Two walls set the distance between the upper and lower plates of a wafer-measuring fixture. This is the left one. Sizes run inward (x), back (y) and up (z) from the outer lower front corner, in mm.

- Height between the plates: 162.54 ±0.01.
- Lower plate: seat x 0 to 8, y 0 to 102.5; M3 screws at x 4, y 6.5 and 70.
- Upper plate: its edge lies at x 6 and it extends inward; M3 screws at x 11.5, y 6.5, 44.5 and 82.5.
- Front frame, on the face y 0: M3 at (x 9.5, z 146.5), (9.5, 83.5) and (3.3, 19.5).
- A 200 mm wafer passes below z 74; its edge comes to x 12.5 and needs 3 mm free.
- Laser heads hang inside, from x 17 inward.
- 50 N handling load; 0.3 kg at most; clean room; 40 a year.

Height is the job, so the ends are lapped to ±0.008 mm, and the right and left walls are lapped as a pair. The rest is ordinary milling from 6061-T6 plate.

The wall has two thicknesses. Below z 74.5 it is 8 mm, which leaves the wafer 4.5 mm. Above, it is 15.5 mm: the upper plate's edge is 6 mm in from the outer face, so an 8 mm wall would give it a seat only 2 mm wide and no metal for the screws.

Solid, it would weigh 0.54 kg. Two windows, 77 mm long with R6.5 corners, bring it to about 0.23 kg and leave upright strips of 12 and 13.5 mm. Some screw holes run out into the windows, so those threads are 9 mm deep. The outer top corner is cut back over the front 46 mm, flush with the upper plate's edge.

The part in CadQuery (millimetres):

```python
"""Left side plate. side: -1 left, 1 right. The origin is the outer face's lower front corner."""

import cadquery as cq

PITCH = {2: 0.4, 3: 0.5, 4: 0.7}
TAP_DRILL = {d: d - pitch for d, pitch in PITCH.items()}
LONG_M3_DEPTHS = (9, 13)  # tapped and drilled; long where threads run out into windows
RAIL_H = 9.5
REF_X, REF_T, REF_HEIGHT, LEDGE = 112.5, 6.5, 181.04, 0.5
REF_Z = RAIL_H + REF_T
HEIGHT = REF_Z + REF_HEIGHT
SENSOR_X = 106.5
SENSOR_T = 9.5
SENSOR_Z = HEIGHT - RAIL_H - SENSOR_T
SIDE_L, SIDE_Z = 102.5, REF_Z - LEDGE
SIDE_LOW_X, SIDE_HIGH_X, OPENING_Z = 104.5, 97, 90  # inner faces below and above the wafer opening's top
SIDE_WINDOW_Y, SIDE_WINDOW_Z, SIDE_WINDOW_R = (12, 89), [(28, 85), (103.5, 167)], 6.5
SIDE_RELIEF_Y, SIDE_RELIEF_Z = 46, 157
SIDE_TOP_SCREWS = [(101, 6.5 + 38 * i) for i in range(3)]
SIDE_FOOT_SCREWS = [(108.5, 6.5), (108.5, 70)]
TRUSS_SIDE_SCREWS = [(103, 162), (103, 99), (109.2, 35)]
UP = (0, 0, 1)
DOWN = (0, 0, -1)
FRONT = (0, -1, 0)


def blind_holes(body, points, way, d, depth, drill_d, drill_depth):
    """Tapped or reamed holes in the face that looks toward way, with the drilled hole beyond."""
    for p in points:
        face = cq.Plane(origin=p, normal=way)
        body = body.cut(cq.Workplane(face).circle(d / 2).extrude(-depth))
        body = body.cut(cq.Workplane(face).circle(drill_d / 2).extrude(-drill_depth))
    return body


def tapped_holes(body, points, way, depths, d=3):
    return blind_holes(body, points, way, d, depths[0], TAP_DRILL[d], depths[1])


def side_windows():
    width = SIDE_WINDOW_Y[1] - SIDE_WINDOW_Y[0]
    windows = cq.Workplane("YZ")
    for low, high in SIDE_WINDOW_Z:
        window = (
            cq.Workplane("YZ", origin=(0, sum(SIDE_WINDOW_Y) / 2, (low + high) / 2 - SIDE_Z))
            .rect(width, high - low)
            .extrude(REF_X - SIDE_HIGH_X, both=True)
            .edges("|X")
            .fillet(SIDE_WINDOW_R)
        )
        windows = windows.add(window)
    return windows.vals()


def side_threads(side):
    return [([(side * (x - REF_X), y, SENSOR_Z - SIDE_Z) for x, y in SIDE_TOP_SCREWS], UP),
            ([(side * (x - REF_X), y, 0) for x, y in SIDE_FOOT_SCREWS], DOWN),
            ([(side * (x - REF_X), 0, z - SIDE_Z) for x, z in TRUSS_SIDE_SCREWS], FRONT)]


side = -1

height = SENSOR_Z - SIDE_Z
section = [(REF_X, SIDE_Z), (REF_X, SENSOR_Z), (SIDE_HIGH_X, SENSOR_Z), (SIDE_HIGH_X, OPENING_Z),
           (SIDE_LOW_X, OPENING_Z), (SIDE_LOW_X, SIDE_Z)]
plate = (
    cq.Workplane("XZ")
    .polyline([(side * (x - REF_X), z - SIDE_Z) for x, z in section])
    .close()
    .extrude(-SIDE_L)
)
for window in side_windows():
    plate = plate.cut(cq.Workplane(obj=window))
# corner relief, flush with the sensor plate's edge
plate = plate.cut(
    cq.Workplane("XY", origin=(0, 0, height))
    .box(2 * (REF_X - SENSOR_X), 2 * SIDE_RELIEF_Y, 2 * (SENSOR_Z - SIDE_RELIEF_Z))
)
for points, way in side_threads(side):
    plate = tapped_holes(plate, points, way, LONG_M3_DEPTHS)

result = plate
```
